Design the hand knob that clamps a snow pusher's telescopic handle. It turns an M8 bolt, and users wear gloves.

- The bolt is an M8 × 35 square-neck type: a 20 mm head with a 2 mm rim and a 2.8 mm dome, and below it a neck 8 mm square and 5 mm long. Datum: the underside of the head.
- When tight, the nut's face is about 26 mm below the datum. Leave at least 10 mm between knob and nut.
- Torque: 2 N·m in normal use, 3 N·m from a firm hand. The knob must never slip on the bolt.
- Outdoors at −30 to +40 °C, wet.
- Needed: 40,000 a year.

Moulding PA6 round the bolt locks the two together: the square neck takes the torque, and the head is buried up to its rim with the dome showing.

The star has six lobes and is 38 mm across. At that radius 2 N·m needs about 105 N in all, shared between fingers and thumb. It is 8.5 mm thick, and rounded valleys between the lobes suit a glove.

Below it a 19 mm boss, 7 mm long, supports the bolt past its neck. It ends 13.5 mm under the head, which leaves more than 12 mm to the nut.

Solid lobes would sink and cool slowly, so lobes and boss are cored from the bolt's side. That leaves 2 mm walls in the lobes and 1.6 mm in the boss, with four ribs between the boss's outer wall and the sleeve round the bolt. The star's ring round the boss's hollows stays thicker, about 3.7 mm at the valleys, so it cools last and sets the time in the mould. Walls have 1° of draft, and the mould parts under the star.

CAD program (CadQuery, mm):

```python
"""Knob. Its origin lies under the head of the bolt that it is moulded round."""

from math import hypot
import cadquery as cq

KNOB_D, KNOB_T, LOBES, LOBE_D, KNOB_CORE, LOBE_R = 38, 8.5, 6, 10, 23, 2
BOSS_D, BOSS_L, DRAFT, KNOB_R = 19, 7, 1, 0.5
KNOB_WALL, BOSS_WALL, POCKET_R = 2, 1.6, 0.9  # lobes and boss are cored from the bolt's side
M8_BOLT = dict(d=8, length=35, head=20, rim=2, dome=2.8, neck=5)  # DIN 603


def domed_screw(d, length, head, rim, dome):
    dome_r = ((head / 2) ** 2 + dome**2) / (2 * dome)
    return (
        cq.Workplane("XZ")
        .moveTo(0, -length)
        .lineTo(d / 2, -length)
        .lineTo(d / 2, 0)
        .lineTo(head / 2, 0)
        .lineTo(head / 2, rim)
        .radiusArc((0, rim + dome), -dome_r)
        .close()
        .revolve(360, (0, 0), (0, 1))
        .faces("<Z")
        .edges()
        .chamfer(d / 10)
    )


def make_square_neck_bolt(d, length, head, rim, dome, neck):
    square = cq.Workplane("XY", origin=(0, 0, -neck)).box(d, d, neck, centered=(True, True, False))
    return domed_screw(d, length, head, rim, dome).union(square)


top = M8_BOLT["rim"]
under, lobes_r = top - KNOB_T, (KNOB_D - LOBE_D) / 2

star = (
    cq.Sketch()
    .circle(KNOB_CORE / 2)
    .parray(lobes_r, 0, 360, LOBES)
    .circle(LOBE_D / 2)
    .reset()
    .clean()
    .vertices()
    .filter(lambda v: hypot(v.X, v.Y) < lobes_r)
    .fillet(LOBE_R)
    .reset()
)
part = (
    cq.Workplane("XY", origin=(0, 0, under))
    .placeSketch(star)
    .extrude(KNOB_T, taper=DRAFT)
    .faces(">Z")
    .edges()
    .chamfer(KNOB_R)
)

boss = cq.Workplane("YX", origin=(0, 0, under)).circle(BOSS_D / 2).extrude(BOSS_L, taper=DRAFT)
part = part.union(boss).edges(cq.selectors.NearestToPointSelector((0, 0, under))).fillet(KNOB_R)

lobe_pockets = (
    cq.Workplane("XY", origin=(0, 0, under))
    .polarArray(lobes_r, 0, 360, LOBES)
    .circle(LOBE_D / 2 - KNOB_WALL)
    .extrude(KNOB_T - KNOB_WALL, taper=DRAFT)
)

pockets = (
    cq.Sketch()
    .circle(BOSS_D / 2 - BOSS_WALL)
    .circle(M8_BOLT["d"] / 2 + BOSS_WALL, mode="s")
    .rect(BOSS_D, KNOB_WALL, mode="s")
    .rect(KNOB_WALL, BOSS_D, mode="s")
    .vertices()
    .fillet(POCKET_R)
    .reset()
)
boss_pockets = (
    cq.Workplane("XY", origin=(0, 0, under - BOSS_L))
    .transformed(rotate=(0, 0, 45))
    .placeSketch(pockets)
    .extrude(BOSS_L + KNOB_T - top - KNOB_WALL, taper=DRAFT)
)

result = part.cut(lobe_pockets).cut(boss_pockets).cut(make_square_neck_bolt(**M8_BOLT))
```
